- Lower half of a double gear on a fixed upright post. It takes 7.8 N m at stall from a ring gear above and drives an 18-tooth gear beside it.
- Heights from the lower face of its teeth. Mate: 18 teeth, module 1.25, 20 degrees, shift +0.2, 0 to 7.5 mm, centres 27.94 mm, ratio 26 to 18.
- Post bearing: 24 mm outside, 0 to 5 mm.
- The ring gear rests at 22.5 mm. Its spigot has a 23.97 mm register, 4.3 mm long, then a 13/16 inch hex down to 10.5 mm.
- A sleeve drops over the part from above: 37 mm bore up to 8.2 mm, 30.2 mm bore from 12 to 21 mm.
- Greased, open to dust. 400 a year.

The ratio asks for 26 teeth, and the centres for a shift of +0.15. Their tips are 35.4 mm across and fit the sleeve's wide part. At stall they carry 7.8 / 0.01625 = 480 N, about 480 / (7.5 x 1.25 x 0.346) = 148 MPa in their roots. That is too near aluminium's fatigue strength, so the hub is case-hardened 16MnCr5.

Above the teeth it becomes a 29.2 mm tube. That is just under the 29.75 mm root circle, so the hob runs out freely, and the sleeve slides over with 0.5 mm all round.

Inside, from below, are the bearing's seat, a broached 20.64 mm hex that takes the torque without a key, and a 24 mm register 4.5 mm deep that centres the ring gear. The thinnest wall, round the register, is still 2.6 mm. Both seats are ground in one holding after hardening, so the two gears run true to each other.

The model, in build123d:

```python
"""Double gear hub."""

import math
from collections import namedtuple
from build123d import *

Bearing = namedtuple("Bearing", "bore d width land flange lip hexagon", defaults=(0, 0, False))
Gear = namedtuple("Gear", "teeth module shift width backlash")
POST_BEARING = Bearing(15, 24, 5, 1.45)
SEAT_PRESS = 0.01
HEX = 9.525
HEX_CORNER = 0.6
EDGE = 0.3
DRIVE_MODULE = 1.25
PRESSURE = 20
HUB_GEAR = Gear(26, DRIVE_MODULE, 0.15, 7.5, 0.06)
HUB_GEAR_H = 14.3
DRIVE_GEAR_H = 36.8
HUB_TUBE_D, HUB_SEAT_D, HUB_SEAT_L = 29.2, 24, 4.5  # hub and ring are two pieces, so that the hob runs out and the sleeve comes off
HUB_HEX = 20.64
HUB_HEX_PILOT = 20.8


def polar(r, angle, centre=(0, 0)):
    return centre[0] + r * math.cos(math.radians(angle)), centre[1] + r * math.sin(math.radians(angle))


def tan(angle):
    return math.tan(math.radians(angle))


def tip_d(gear):
    return gear.module * (gear.teeth + 2 + 2 * gear.shift)


def seat_d(bearing):
    return bearing.d - SEAT_PRESS


HUB_L = DRIVE_GEAR_H - HUB_GEAR_H


def stepped(z, *rounds, inside=False, edge=EDGE):
    """Rounds (diameter, z of its top) stacked from z, with every outer corner chamfered."""
    way, points = -1 if inside else 1, []
    for k, (d, top) in enumerate(rounds):
        for level, other, toward in ((z, k - 1, 1), (top, k + 1, -1)):
            step = way * (d - rounds[other][0]) / 2 if 0 <= other < len(rounds) else math.inf
            c = min(edge, step / 2)
            points += [(d / 2 - way * c, level), (d / 2, level + toward * c)][::toward] if c > 0 else [(d / 2, level)]
        z = top
    return points


def bored(z, *rounds, edge=EDGE):
    return stepped(z, *rounds, inside=True, edge=edge)


def toothed(gear, z, top):
    """A gear's rim, whose corners stay sharp for the hob."""
    return [(tip_d(gear) / 2, z), (tip_d(gear) / 2, top)]


HUB_BLANK = (
    toothed(HUB_GEAR, 0, HUB_GEAR.width) + [(HUB_TUBE_D / 2, HUB_GEAR.width)] + stepped(HUB_GEAR.width, (HUB_TUBE_D, HUB_L))[2:],
    bored(0, (seat_d(POST_BEARING), POST_BEARING.width), (HUB_HEX_PILOT, HUB_L - HUB_SEAT_L), (HUB_SEAT_D, HUB_L)),
)


def half_section(outer, inner=None):
    inner = inner or [(0, outer[0][1]), (0, outer[-1][1])]
    return Plane.XZ * Face(Wire.make_polygon([*outer, *reversed(inner)]))


def hexagon(across):
    with BuildSketch(mode=Mode.PRIVATE) as sketch:
        RegularPolygon(across / 2, 6, major_radius=False)
    return sketch.sketch


def hex_bore(across=HEX):
    with BuildSketch(mode=Mode.PRIVATE) as bore:
        add(hexagon(across))
        fillet(bore.vertices(), HEX_CORNER)
    return bore.sketch


def involute(radius, base):
    angle = math.acos(min(base / radius, 1))
    return math.tan(angle) - angle


def tooth_gaps(gear, z=0):
    """The gaps of an involute spur gear, with a tooth on +x."""
    m, pitch = gear.module, gear.teeth * gear.module / 2
    base, root, tip = pitch * math.cos(math.radians(PRESSURE)), pitch - m * (1.25 - gear.shift), tip_d(gear) / 2 + 0.2 * m
    gap = m * (math.pi / 2 - 2 * gear.shift * tan(PRESSURE)) + gear.backlash
    half = lambda r: math.degrees(gap / (2 * pitch) - involute(pitch, base) + involute(r, base))
    start = max(base, root + 0.25 * m)
    flank = [(r, half(r)) for r in (start + (tip - start) * (k / 5) ** 1.5 for k in range(6))]
    with BuildSketch(mode=Mode.PRIVATE) as one:
        with BuildLine():
            left, right = (Spline([polar(r, side * a) for r, a in flank]) for side in (1, -1))
            corner = 0.55 * flank[0][1]
            ThreePointArc(polar(root, -corner), (root, 0), polar(root, corner))
            for side, edge in ((1, left), (-1, right)):
                Bezier(polar(root, side * corner), polar(root, side * 0.95 * flank[0][1]), edge @ 0)
            ThreePointArc(left @ 1, (tip, 0), right @ 1)
        make_face()
    return Sketch([Pos(0, 0, z) * Rot(0, 0, (k + 0.5) * 360 / gear.teeth) * one.face() for k in range(gear.teeth)])


with BuildPart() as hub:
    revolve(half_section(*HUB_BLANK), Axis.Z)
    extrude(hex_bore(HUB_HEX), HUB_L, mode=Mode.SUBTRACT)
    extrude(tooth_gaps(HUB_GEAR), HUB_GEAR.width, dir=(0, 0, 1), mode=Mode.SUBTRACT)

result = hub.part
```
